On each arm of a toy quadcopter a small window lets the pilot see a lamp strip inside. The window is a round-ended slot of 19.24 x 7.24 mm through a flat ABS roof 1 mm thick. The strip is a 17 x 5 mm board, centred under the slot with its top 4.7 to 5 mm below the roof's outer face, and it carries two LEDs. This part must fill the slot, spread the light of those two points, and stay in when the craft hits a wall. It goes in from inside, before the body is closed. Use is indoors and in dry gardens; 400,000 are needed a year.

Two bright points have to look like one lit window, so I scatter their light in the lens itself. Its face carries 36 conical pits in four staggered rows, each 0.25 mm deep, which cost nothing once they are in the mould. Alone they are not enough: each is 1 mm across, so together they cover 29 of the face's 121 mm², and through a smooth rest both LEDs would show as points. So the whole underside, tabs included, is matt: the mould is spark-eroded there to about Ra 3 µm, and no smooth face is left toward the LEDs. An LED 3 to 4 mm below lights a patch of the matt face 4 to 5 mm across, measured to half its brightness (2 x 0.64 x the distance). The pilot sees a smaller one, because an eroded face sends most of the light nearly straight on, but it is a blurred spot where a clear lens shows a point. Whether the two patches run together into one lit window is not yet known, so the first lenses out of the mould must be looked at over a lit strip before the rest are moulded.

Tinted polystyrene is clear enough, moulds well at this size and can be cemented to ABS. The body is 19 x 7 mm, which leaves 0.12 mm all round, and it tapers by 1 degree toward the outside so that it enters easily. It stands 0.3 mm proud of the roof.

A tab at each end reaches 1.8 mm past the body, under the roof, and is cemented there. A knock from outside pushes on the cement alone, but the lens can't fall outward. The tabs are 0.85 mm thick and the rest of the underside stays open to the LEDs.

The part in CadQuery (millimetres):

```python
"""Arm lens."""

import math
import cadquery as cq

WALL = 1.0
DRAFT = 1  # degrees, on the sides of the body
LENS_L = 19
LENS_W = 7
LENS_PROUD = 0.3
LENS_TAB = 1.8


def facets(places, top):
    """The pits that scatter the light in a lens."""
    pit = cq.Solid.makeCone(0.1, 0.75, 0.4)
    return (
        cq.Workplane("XY", origin=(0, 0, top - 0.25))
        .pushPoints(places)
        .eachpoint(lambda loc: pit.moved(loc), useLocalCoordinates=True)
    )


def make_arm_lens():
    seat = -WALL - 0.04  # the underside; here and under the tabs the mould is matt, about Ra 3 microns
    underside = cq.Workplane("XY", origin=(0, 0, seat))
    lens = underside.slot2D(LENS_L, LENS_W).extrude(LENS_PROUD - seat, taper=DRAFT)
    # tabs that are cemented under the roof
    tabs = (
        underside.slot2D(LENS_L + 2 * LENS_TAB, 3.6)
        .extrude(-0.85)
        .cut(underside.slot2D(LENS_L - 4, 5).extrude(-0.85))
    )
    spots = [
        ((k - (n - 1) / 2) * 1.7, y)
        for y, n in ((-2.2, 8), (-0.75, 9), (0.75, 10), (2.2, 9))
        for k in range(n)
    ]
    spots = [
        (x, y)
        for x, y in spots
        if math.hypot(max(abs(x) - (LENS_L - LENS_W) / 2, 0), y) < LENS_W / 2 - 0.7
    ]
    return lens.union(tabs).cut(facets(spots, LENS_PROUD))


result = make_arm_lens()
```
